A robot is charged through a small door in its sheet metal cover. This part is the enclosure behind the door: it holds the charge socket and carries the door.

Datum: the middle of the door opening, on the cover's inner face; depths run inward.

- Opening: 152 wide, 87 high. No fastener may show outside.
- Door: turns on an upright 4 mm pin, 86 mm to the right and 8 mm deep, with a 90 mm long knuckle. Its curved neck sweeps to 30 mm deep.
- Catch: a 6 × 3 mm magnet, 69 mm left and 22 mm up, its face 4 mm deep.
- Socket: a 22 mm panel control with a 3.2 mm key notch, 10 mm left of the middle; 30 V, 25 A.
- Behind, 104 mm are free, including the socket's leads.
- Fingers and dust must not reach the electrics.
- 200 a year.

A live 25 A socket wants an insulating, flame-retardant housing. The box also needs a hinge, a flange and a magnet post. Moulded in PC-ABS V0, all of that is one piece with 3 mm walls and 1° draft.

- **Room:** the inside is 91 mm high and runs from 80 mm left to 96 mm right, so the hinge hides behind the cover. It is 35 mm deep, 5 mm more than the door's neck needs.
- **Hinge:** the pin passes through the upper and lower walls. These holes lie across the mould's pull, so they are drilled and reamed in line afterwards, and the mould needs no slides.
- **Catch:** a 12 mm post rises from the back to hold the magnet. It is cored from behind, so that no thick lump sinks.
- **Fixing:** a flange 218 mm wide lies on the cover's inner face. Its four 6.5 mm holes clear the weld collars of M4 studs, so nothing shows outside.

The part in build123d (millimetres):

```python
"""Charge bay. Behind the hatch, with a hollow post for its catch; z = 0 is the cover's inner face, and z points out."""

from build123d import *

X = Vector(1, 0, 0)
Y = Vector(0, 1, 0)
PANEL_HOLE = 22.3
PANEL_KEY = (3.2, 24.1)
DRAFT = 1  # on mouldings
STUD_HOLE = {3: 5.5, 4: 6.5}
SKIN = 2  # the cover's sheet; HINGE_DEPTH is counted from its outer face
HINGE_X = 86
HINGE_DEPTH = 10
HINGE_PIN = (4, 100)
BAY_LEFT, BAY_RIGHT, BAY_H, BAY_DEPTH, BAY_WALL = -80, 96, 91, 35, 3
BAY_STUDS = [(x, z) for x in (BAY_LEFT - 12, BAY_RIGHT + 12) for z in (-32, 32)]
CATCH_AT, SOCKET_AT, MAGNET = (-69, 22), (-10, 0), (6, 3)


def rounded(w, h, r, at=(0, 0)):
    with BuildSketch() as sketch:
        with Locations(at):
            RectangleRounded(w, h, r) if r else Rectangle(w, h)
    return sketch.face()


def discs(d, points):
    with BuildSketch() as sketch:
        with Locations(*points):
            Circle(d / 2)
    return sketch.sketch


def cut(shape, plane=Plane.XY, depth=None):
    """Cuts the shape, drawn on the plane, to a depth below it or right through the piece."""
    extrude(plane * shape, amount=depth or 2000, dir=-plane.z_dir, both=not depth, mode=Mode.SUBTRACT)


def drill(d, points, plane=Plane.XY, depth=None):
    cut(discs(d, points), plane, depth)


def panel_holes(points, plane=Plane.XY):
    """For 22 mm controls, each with its key notch above."""
    width, height = PANEL_KEY
    for x, y in points:
        cut(discs(PANEL_HOLE, [(x, y)]) + rounded(width, height - PANEL_HOLE / 2, 0, (x, y + height / 2 - PANEL_HOLE / 4)), plane)


def level(z):
    return Plane.XY.offset(z)


HINGE_LINE = Plane((HINGE_X, 0, SKIN - HINGE_DEPTH), X, -Y)  # its y is the bay's z
CATCH_DEPTH = 4
BAY_MIDDLE = ((BAY_RIGHT + BAY_LEFT) / 2, 0)


def bay_outside():
    width, depth = BAY_RIGHT - BAY_LEFT, BAY_DEPTH + BAY_WALL
    with BuildPart() as body:
        extrude(rounded(width + 2 * BAY_WALL, BAY_H + 2 * BAY_WALL, 6, BAY_MIDDLE), amount=-depth, taper=DRAFT)
        extrude(rounded(width + 42, BAY_H - 10, 6, BAY_MIDDLE), amount=-BAY_WALL)
        fillet(body.edges().group_by(Axis.Z)[0], 4)
        extrude(level(-depth) * discs(7.5, [CATCH_AT]), amount=depth - CATCH_DEPTH - MAGNET[1] - 2, taper=DRAFT, mode=Mode.SUBTRACT)
    return body.part


def bay_moulding():
    with BuildPart() as room:
        extrude(rounded(BAY_RIGHT - BAY_LEFT, BAY_H, 3, BAY_MIDDLE), amount=-BAY_DEPTH, taper=DRAFT)
        fillet(room.edges().group_by(Axis.Z)[0], 1.5)
        extrude(level(-BAY_DEPTH) * discs(12, [CATCH_AT]), amount=BAY_DEPTH - CATCH_DEPTH, taper=DRAFT, mode=Mode.SUBTRACT)
    with BuildPart() as bay:
        add(bay_outside())
        add(room.part, mode=Mode.SUBTRACT)
        drill(MAGNET[0] + 0.1, [CATCH_AT], level(-CATCH_DEPTH), MAGNET[1])
        panel_holes([SOCKET_AT])
        drill(STUD_HOLE[4], BAY_STUDS)
    return bay.part


with BuildPart() as bay:
    add(bay_moulding())
    drill(HINGE_PIN[0], [(0, 0)], HINGE_LINE)

result = bay.part
```
